The roof of our quadcopter's body is also the tray for its battery and payload, together 4.1 kg, held by straps round the plate.

Datum: a point on the centre line, y toward the tail. The plate lies on eight standoffs with M3 threads, at (±18, -123), (±27, -46), (±25, 21) and (±16, 86). The screws from above are M3 x 8, and the standoffs' threads are 9 deep. Four M3 bolts of the electronics stack end 1 mm under the plate, at (±15.25, -27.75) and (±15.25, 2.75).

At the nose sits a camera. Its tilt axis is at y = -108, 15 mm under the plate. The lens is 14 across and reaches 15.5 ahead of the axis, and it tilts up to 40°. At the tail, two battery leads of 4.2 mm rise through the plate's level near y = 85. They run between two horns of the tail holder, which measure 22 mm over their outsides and reach forward to y = 85.5 above the plate's level. The plate is lowered past them. From y = 66 on, the holder's yoke lies against the plate's underside; just ahead of it the leads run 3 mm under the plate. Owners also want screw holes for an action camera's mount near the nose.

Mass counts, since it sits high. Plan on 3,000 a year.

The load rests mostly between the middle standoffs, 67 mm apart. Spread evenly, 40 N gives 40 × 67 / 8 = 335 N mm. The plate is 41 mm wide there and loses 19 mm to a pair of slots, so 22 mm remains. At 2 mm thick the stress is 335 / 14.7 = 23 MPa, which phenolic laminate bears with room for hard manoeuvres. That allows the slots, which save mass.

At 40° the lens's upper edge comes right up to the plate's underside, and a solid nose would stand in its view. So the nose is a fork, open between its two front screws. The tail has a notch 22.8 mm wide for the battery leads and their horns, which it passes with 0.4 mm to spare on each side.

The straps pass round the narrow middle. The stack bolts' two rows leave 27.5 mm between them, room for one 20 mm strap; a second goes behind them, between y = 38 and the yoke at 66, and passes between the plate and the battery leads, never round the leads. No strap may lie on a bolt's end, which would chafe it. Lobes reach out only where standoffs need them, and at the nose, where four 3.5 mm holes wait for an action camera's mount.

The outline and all openings are routed from sheet in one flat job. The slots' corners have 1.1 mm radii, a little more than a 2 mm cutter leaves.

The part in CadQuery (millimetres):

```python
"""Top plate."""

import math
import cadquery as cq

TOP_T = 2
M3_CLEAR = 3.2
NOSE_POST, FRONT_POST, REAR_POST, TAIL_POST = (18, -123), (27, -46), (25, 21), (16, 86)
WINDOW_R = 1.1  # a little over the 2 mm router bit
TOP_EDGE = [(10, -89, 14), (20, -110, 7), (12.5, -123, 4), (15, -128, 4), (21.5, -127.5, 4), (33, -104, 5.5), (22.5, -97, 5), (22.5, -85, 4), (35, -83, 5),
            (35, -72, 5), (20.5, -72, 4), (20.5, -52, 4), (32, -51, 4.6), (32, -42, 4.6), (20.5, -35, 6), (20.5, 13, 5), (29.8, 17, 4.4), (29.8, 25.5, 4.4),
            (20, 28, 6), (16.5, 35, 8), (16.5, 72, 6), (20.6, 78, 5), (20.6, 90.6, 4.2), (11.4, 90.6, 4.2), (11.4, 74, 11)]
TOP_HOLES = [(29.5, -77.5), (26, -105)]  # spare holes for an action camera's mount
TOP_HOLE_D, TOP_EYE_Y, TOP_EYE_D = 3.5, -82, 4
TOP_SIDE_WINDOWS = [[(10, -72), (15, -72), (15, -51), (10, -55)], [(6.5, -84), (11, -77.5), (17.5, -85), (11, -87.5)]]
TOP_HEART = [(-4.5, -75), (4.5, -75), (4.5, -62), (0, -67), (-4.5, -62)]
WIDE_SLOTS = (5, 14.5, 8, 8, (-47, -26, -5))
NARROW_SLOTS = (4.5, 10.5, 8, 5.5, (14, 33.5))
TAIL_SLOTS = (*NARROW_SLOTS[:4], (52,))


def rounded(corners, radius=0):
    """A wire through (x, y, radius) corners; a radius shrinks where its two sides are too short for it."""
    points = [cq.Vector(c[0], c[1]) for c in corners]
    count = len(points)
    sides = [points[(i + 1) % count] - points[i] for i in range(count)]
    turns = [sides[i - 1].getAngle(sides[i]) for i in range(count)]
    wanted = [(c[2] if len(c) > 2 else radius) * math.tan(turn / 2) for c, turn in zip(corners, turns)]
    room = [min(1, sides[i].Length / max(wanted[i] + wanted[(i + 1) % count], 1e-9)) for i in range(count)]
    cut = [wanted[i] * min(room[i - 1], room[i]) for i in range(count)]
    edges = []
    for i in range(count):
        back, ahead = sides[i - 1].normalized(), sides[i].normalized()
        start, end = points[i] + ahead * cut[i], points[(i + 1) % count] - ahead * cut[(i + 1) % count]
        if cut[i] > 1e-6:
            edges.append(cq.Edge.makeTangentArc(points[i] - back * cut[i], back, start))
        if (end - start).Length > 1e-6:
            edges.append(cq.Edge.makeLine(start, end))
    return cq.Wire.assembleEdges(edges)


def other_side(corners):
    return [(-c[0], *c[1:]) for c in reversed(corners)]


def whole(half):
    return half + [c for c in other_side(half) if c[0]]


def pairs(*points):
    return [(side * x, y) for x, y in points for side in (1, -1)]


def chevrons(*rows):
    left = [[(x0, y), (x1, y + rise), (x1, y + rise + length), (x0, y + length)] for x0, x1, length, rise, ys in rows for y in ys]
    return left + [other_side(slot) for slot in left]


windows = (*chevrons(WIDE_SLOTS, NARROW_SLOTS, TAIL_SLOTS), *TOP_SIDE_WINDOWS, *map(other_side, TOP_SIDE_WINDOWS), TOP_HEART)
window_cutters = (
    cq.Workplane("XY")
    .newObject([rounded(window, WINDOW_R) for window in windows])
    .toPending()
    .extrude(TOP_T)
)

result = (
    cq.Workplane("XY")
    .newObject([rounded(whole(TOP_EDGE))])
    .toPending()
    .extrude(TOP_T)
    .cut(window_cutters)
    .pushPoints(pairs(NOSE_POST, FRONT_POST, REAR_POST, TAIL_POST))
    .circle(M3_CLEAR / 2)
    .cutThruAll()
    .pushPoints(pairs(*TOP_HOLES))
    .circle(TOP_HOLE_D / 2)
    .cutThruAll()
    .pushPoints([(0, TOP_EYE_Y)])
    .circle(TOP_EYE_D / 2)
    .cutThruAll()
)
```
